Users watch the beans through this cover, which guards a blade at 24,000 rpm, gets dropped on tiles, and carries the sliding trigger that starts the motor. It slips over a neck 33.5 mm tall, 78 mm across at its root and 77.4 mm at the top, with a rim 1.4 mm wide, and must keep grounds in. The neck stands on the shoulder of the grinder's body, whose plan the cover's sides follow: 85 mm across, round behind to a radius of 42.5 mm, and flattened in front, 45.5 mm from the neck's axis. The body also stops the trigger at the end of its stroke. Measured from the cover's own lower edge and the neck's axis, the trigger is 35 mm wide with its face 47 mm in front, slides down 3.5 mm on side tongues 1.8 mm proud that start 10 mm up and have their front faces at 40 mm, and is pushed up by a spring of 5.5 mm diameter, 31 mm in front, whose upper end sits at 49.5 mm and which is 10.5 mm long as fitted; a catch on it hooks under the lower edge. A hard press reaches 50 N, and the yearly need is 300,000.

It has to be clear and survive a fall, which rules out brittle acrylic. Copolyester does both. Two polished mould plates part at the lower edge, and the gate sits on a small pip in the dome's middle.

The bore is 78.6 mm, 0.3 mm clear of the neck's root all round. An inner step 1.6 mm wide rests on the neck's rim and closes the chamber without a gasket. It leaves the lower edge 0.3 mm above the shoulder, so the step always seats first. The dome's wall is 2.5 mm.

The front has a recess with a groove each side for the trigger's tongues, running down to 6 mm, which gives 0.5 mm more than the stroke. The spring stands on a shelf at 39 mm, round a pin 6.5 mm tall. At full travel the pin's top is 0.5 mm from the trigger, so it props the trigger under a hard press.

CAD program (CadQuery, mm):

```python
"""Lid."""

import cadquery as cq
from math import acos, asin, atan2, cos, degrees, hypot, radians, sin, tan

DRAFT = 0.5
REAR_R, FLANK_R, CORNER_R, FRONT_R, FRONT = 42.5, 61, 13.5, 63.6, 45.5
FLANK_X, FRONT_Y = REAR_R - FLANK_R, FRONT_R - FRONT
SPAN, TO_FLANK, TO_FRONT = hypot(FLANK_X, FRONT_Y), FLANK_R - CORNER_R, FRONT_R - CORNER_R
FLANK_ANGLE = degrees(acos((SPAN**2 + TO_FLANK**2 - TO_FRONT**2) / (2 * SPAN * TO_FLANK)) - atan2(FRONT_Y, -FLANK_X))
CORNER = (FLANK_X + TO_FLANK * cos(radians(FLANK_ANGLE)), -TO_FLANK * sin(radians(FLANK_ANGLE)))
FRONT_ANGLE = degrees(asin(CORNER[0] / TO_FRONT))
ARCS = [((0, FRONT_Y), FRONT_R, FRONT_ANGLE), (CORNER, CORNER_R, 90 - FRONT_ANGLE - FLANK_ANGLE), ((FLANK_X, 0), FLANK_R, FLANK_ANGLE), ((0, 0), REAR_R, 90)]
NECK_R = 39
NECK_H = 33.5
LID_GAP = 0.3  # over the shoulder when seated
LID_H, DOME, CUP_R, PIP_D, PIP_H = 46, 7, 41.9, 5.5, 0.5
BAND_Z, BAND_STEP = NECK_H - LID_GAP, 0.3
WING = [(-41.2, 0), (-39.5, 20), (-34.5, 34.5), (-26.5, 42), (-18, 44.5), (-11, 45.2)]  # sweep of the cheeks, y and z
GUIDE_X, GUIDE_R = 22, 18  # ribs beside the trigger
LID_WALL, LID_DRAFT, BORE_R, STEP = 2.5, 0.75, NECK_R + 0.3, 1.6  # the step lies on the neck's rim all round
RECESS_R, SHELF_Z, SPRING_Y, END_GAP = 41.1, 39, -31, 1.6  # behind the trigger, whose end may rock back 0.8
TRIGGER_W = 35
BEND_Y, BEND_Z, TRIGGER_END, END_R = -25, 32, -26.5, 7  # where it bends back over the lid, and ends
TRAVEL, SLIDE_PLAY, STOP_PLAY = 3.5, 0.25, 0.5  # the grinder's body stops the trigger before the lid does
TONGUE = 1.8
TONGUE_Y = -40
TONGUE_Z = 10
SPRING_FITTED = 10.5


def outline(grow=0):
    """Plan of the body, grown all round."""
    plan = cq.Workplane("XY").moveTo(0, -FRONT - grow)
    start = -90
    for (x, y), radius, angle in ARCS + [((-x, y), r, a) for (x, y), r, a in reversed(ARCS)]:
        middle, end = [
            (x + (radius + grow) * cos(radians(a)), y + (radius + grow) * sin(radians(a)))
            for a in (start + angle / 2, start + angle)
        ]
        plan = plan.threePointArc(middle, end)
        start += angle
    return plan.close()


def patch(width, y0, y1, radius=0):
    """A rectangle across x = 0, from y0 to y1."""
    face = cq.Sketch().push([(0, (y0 + y1) / 2)]).rect(width, y1 - y0).reset()
    if radius:
        face = face.vertices().fillet(radius).reset()
    return cq.Workplane("XY").placeSketch(face)


def drafted(shape, z0, z1, angle=DRAFT):
    """A prism of this shape at z0 that narrows on its way to z1."""
    prism = shape.extrude(abs(z1 - z0), taper=angle)
    return (prism if z1 > z0 else prism.mirror("XY")).translate((0, 0, z0))


def turned(*points):
    """A solid of revolution about z through points (r, z)."""
    return cq.Workplane("XZ").polyline(points).close().revolve()


def lean(height, angle=DRAFT):
    return height * tan(radians(angle))


def crown(r, low, high):
    """Middle of the arc from (r, low) to (0, high), which is level at the top."""
    radius = (r**2 + (high - low) ** 2) / (2 * (high - low))
    angle = asin(r / radius) / 2
    return radius * sin(angle), high - radius * (1 - cos(angle))


def cheeks(back=0, down=0):
    """All that lies under the sweep of the lid's cheeks."""
    sweep = [(y + back, z - down) for y, z in WING]
    return (
        cq.Workplane("YZ")
        .moveTo(*sweep[0])
        .spline(sweep[1:], includeCurrent=True)
        .lineTo(WING[-1][0] + back + 0.2, BAND_Z)
        .lineTo(50, BAND_Z)
        .lineTo(50, -5)
        .lineTo(WING[0][0] + back, -5)
        .close()
        .extrude(50, both=True)
    )


def lid_room(inset=0):
    """The room in the lid, reaching this far into the walls."""
    bore, step, rim = BORE_R + inset, BAND_Z + inset, LID_H - LID_WALL + inset + 1
    half = TRIGGER_W / 2 + SLIDE_PLAY + LID_WALL - inset
    narrow = bore - lean(BAND_Z) - STEP
    room = (
        cq.Workplane("XZ")
        .moveTo(0, 0)
        .lineTo(bore, 0)
        .lineTo(narrow + STEP, step)
        .lineTo(narrow, step)
        .lineTo(narrow - 0.15, rim)
        .threePointArc(crown(narrow - 0.15, rim, rim + DOME - 1), (0, rim + DOME - 1))
        .close()
        .revolve()
        .edges(cq.selectors.NearestToPointSelector((0, 0, rim)))
        .fillet(1.5)
    )
    middle = patch(2 * (half + TONGUE + 0.3), -60, 60)
    collar = turned((0, step), (BORE_R + 0.4 - inset, step), (BORE_R + 0.6 - inset, LID_H), (0, LID_H))  # carries the step past the cheeks
    collar = collar.union(drafted(patch(100, inset - 22, 22 - inset), LID_H, step, 1))
    hollows = (  # hollow cheeks
        drafted(outline(inset - 3.3), 0, LID_H)
        .intersect(cheeks(LID_WALL - inset, 1.8 - inset))
        .cut(drafted(middle, LID_H, 0))
        .cut(collar)
    )
    shelf = patch(2 * half + 0.8, -65, TRIGGER_END + END_GAP + 0.4 + LID_WALL - inset, END_R + LID_WALL - inset)
    return room.union(hollows).cut(drafted(shelf, LID_H + DOME, SHELF_Z - LID_WALL + inset, 1))


top, rim, half = LID_H + DOME, CUP_R - lean(LID_H, LID_DRAFT), TRIGGER_W / 2 + SLIDE_PLAY
groove_z = TONGUE_Z - TRAVEL - STOP_PLAY

# round cup with a domed top
lid = (
    cq.Workplane("XZ")
    .moveTo(0, 0)
    .lineTo(CUP_R, 0)
    .lineTo(rim, LID_H)
    .threePointArc(crown(rim, LID_H, top), (0, top))
    .close()
    .revolve()
    .edges(cq.selectors.NearestToPointSelector((0, 0, LID_H)))
    .fillet(0.8)
)
lid = lid.union(turned((0, top - 1), (PIP_D / 2 + 0.2, top - 1), (PIP_D / 2, top + PIP_H), (0, top + PIP_H)))  # pip at the gate

# a rib each side of the trigger
guides = (
    cq.Workplane("YZ", origin=(0, BEND_Y, BEND_Z - 1))
    .moveTo(-GUIDE_R, -BEND_Z)
    .lineTo(-GUIDE_R, 0)
    .threePointArc((0, GUIDE_R), (GUIDE_R, 0))
    .lineTo(GUIDE_R, -BEND_Z)
    .close()
    .extrude(25, both=True)
    .intersect(drafted(patch(2 * GUIDE_X, -60, 60), 0, LID_H - 0.7, LID_DRAFT))
)
wall = drafted(outline(), 0, BAND_Z, LID_DRAFT).union(
    drafted(outline(-lean(BAND_Z, LID_DRAFT) - BAND_STEP), BAND_Z, LID_H, LID_DRAFT)
)
lid = lid.union(wall.intersect(cheeks().union(guides)))

# with a groove for each of the trigger's tongues
wide, front = 2 * (half + TONGUE + lean(top - groove_z)), TONGUE_Y - SLIDE_PLAY - lean(top - TONGUE_Z)
recess = (
    drafted(patch(2 * (half + lean(top)), -65, BEND_Y), top, 0)
    .union(drafted(patch(wide, front, BEND_Y), top, groove_z))
    .cut(turned((0, 0), (RECESS_R, 0), (RECESS_R - lean(top), top), (0, top)))
    .union(drafted(patch(2 * (half + lean(top)), -65, TRIGGER_END + END_GAP, END_R), top, SHELF_Z))
)
lid = lid.cut(recess).cut(lid_room())

# pin for the spring; it props the trigger under a hard press
pin = cq.Solid.makeCone(2.1, 1.8, SPRING_FITTED - TRAVEL - STOP_PLAY, cq.Vector(0, SPRING_Y, SHELF_Z))
result = lid.union(cq.Workplane(obj=pin))
```
